Each wheel of a small wooden car hangs on an upright plate at the side of a sloping leg. The plate also holds the wheel's gear motor.
Datum: the axle. u runs up the leg at 42°, v square to it; x runs level toward the car's middle, z up.
- Bearing tube: 18 mm diameter, through the plate at the axle.
- Motor: two M3 screws at u = 20.5, v = ±8.75.
- Leg's top plate: v = 15 to 18, slots at u = −10 to 4 and 20 to 32. Bottom plate: v = −18 to −15, with a tab at u = 31 to 46.
- Three level bars shoulder on the plate's edge at x = 60.5. Their tabs enter at x = 50.5 to 57.5, z = 10 to 13, 31.5 to 34.5 and 58.5 to 61.5.
- A fender lies at z = 70.
- Loads: motor torque 0.17 N m; tilting moment from the wheel, 0.54 N m.
- 40,000 a year, for both sides of the car, indoors.

Everything here lies in one plane, so the piece is a laser-cut plate of 3 mm plywood. It has no handed features and serves all four corners when turned over.

The hole for the bearing tube is 18.4 mm, with 0.2 mm of play all round. The two screws have 0.15 mm of their own, which would let the tube swing 0.15 / 8.75 × 20.5 = 0.35 mm, so until they are tight the hole keeps the tube within 0.2 mm of its place. Once tight, the screws hold the motor. At stall they share the torque as a couple: 170 / 17.5 = 9.7 N each, which the plywood bears easily in 3.3 mm holes.

Two tabs on the upper edge enter the leg's top plate, and a slot below takes the bottom plate's tab. Toward the car's middle the plate grows into a tall panel with an upright edge, because the three bars must reach it at very different heights. It stops 1 mm under the fender. The bars' slots are 0.1 mm tight, so their tabs hold the leg in place without glue. The wheel's tilting moment of 0.54 N m spreads into the top and bottom plates.

CAD program (CadQuery, mm):

```python
"""Leg side, drawn for a front leg in the car's side view. x = 0 is the car's middle and y = 0 the ground, so the brief's datum, the axle, lies at (-102, 55);
the sketch's y is the brief's z."""

import math
import cadquery as cq

T = 3  # plywood
FIT = 0.1  # slots are so much smaller than their tabs; T and the kerf are set to each batch of sheet
LEAD_IN = 0.5  # chamfer on the corners of tabs
FRONT = -1
WHEEL_R = 55
AXLE_X = 102
MOTOR_HOLES = [(-20.5, -8.75), (-20.5, 8.75)]
HOUSING_D = 18
M3_HOLE = 3.3
SLOPE = 42
LEG_V = 15  # inside of the top and bottom plates
LEG_OUT = LEG_V + T
LEG_TOP_END = 45
LEG_TOP_TABS = [(-10, 4), (20, 32)]
LEG_BOTTOM_TAB = (31, 46)
LEG_SKIRT = -24.5
LEG_EDGE_X, LEG_FOOT_Z, LEG_HEAD_Z = 41.5, 62, 124
LEG_LOCK = (44.5, 51.5)  # tabs of the three level bars, which lock the leg in; measured from the car's middle
FIN_LAP = -18.5
SILL_Z = 68
FLOOR_Z = 89.5
DECK_Z = 116.5


def tight(span):
    return (min(span) + FIT / 2, max(span) - FIT / 2)


def polar(radius, angle):
    return (radius * math.cos(math.radians(angle)), radius * math.sin(math.radians(angle)))


def leg(u, v, end=FRONT):
    """A point of a leg, as x and z of the car."""
    c, s = polar(1, SLOPE)
    return (end * (AXLE_X - u * c + v * s), WHEEL_R + u * s + v * c)


def leg_at(z, v):
    """Where a line along the front leg reaches a height."""
    c, s = polar(1, SLOPE)
    return leg((z - WHEEL_R - v * c) / s, v)


def top_tab(a, b):
    """A tab on the leg's top edge, with a lead-in on its outer corners, drawn from b back to a."""
    return [
        leg(b, LEG_V),
        leg(b, LEG_OUT - LEAD_IN),
        leg(b - LEAD_IN, LEG_OUT),
        leg(a + LEAD_IN, LEG_OUT),
        leg(a, LEG_OUT - LEAD_IN),
        leg(a, LEG_V),
    ]


x = -LEG_EDGE_X
outline = [
    leg(FIN_LAP, -LEG_V),
    leg(LEG_BOTTOM_TAB[0] - 6, -LEG_V),
    leg(LEG_BOTTOM_TAB[0] - 6, LEG_SKIRT),
    leg_at(LEG_FOOT_Z, LEG_SKIRT),
    (x, LEG_FOOT_Z),
    (x, LEG_HEAD_Z - 2),
    leg_at(LEG_HEAD_Z, LEG_OUT),
    leg(LEG_TOP_END, LEG_OUT),
    leg(LEG_TOP_END, LEG_V),
]
for a, b in reversed(LEG_TOP_TABS):
    outline += top_tab(a, b)
outline.append(leg(FIN_LAP, LEG_V))

(u0, u1), (v0, v1) = tight(LEG_BOTTOM_TAB), tight((-LEG_OUT, -LEG_V))

side = (
    cq.Workplane("XY")
    .polyline(outline)
    .close()
    .polyline([leg(u0, v0), leg(u1, v0), leg(u1, v1), leg(u0, v1)])
    .close()
    .pushPoints([(-sum(LEG_LOCK) / 2, z - T / 2) for z in (SILL_Z, FLOOR_Z, DECK_Z)])
    .rect(LEG_LOCK[1] - LEG_LOCK[0] - FIT, T - FIT)
    .pushPoints([leg(0, 0)])
    .circle(HOUSING_D / 2 + 0.2)  # for the bearing housing
    .pushPoints([leg(-a, b) for a, b in MOTOR_HOLES])
    .circle(M3_HOLE / 2)  # TT motor's holes
    .extrude(T)
)

result = side
```
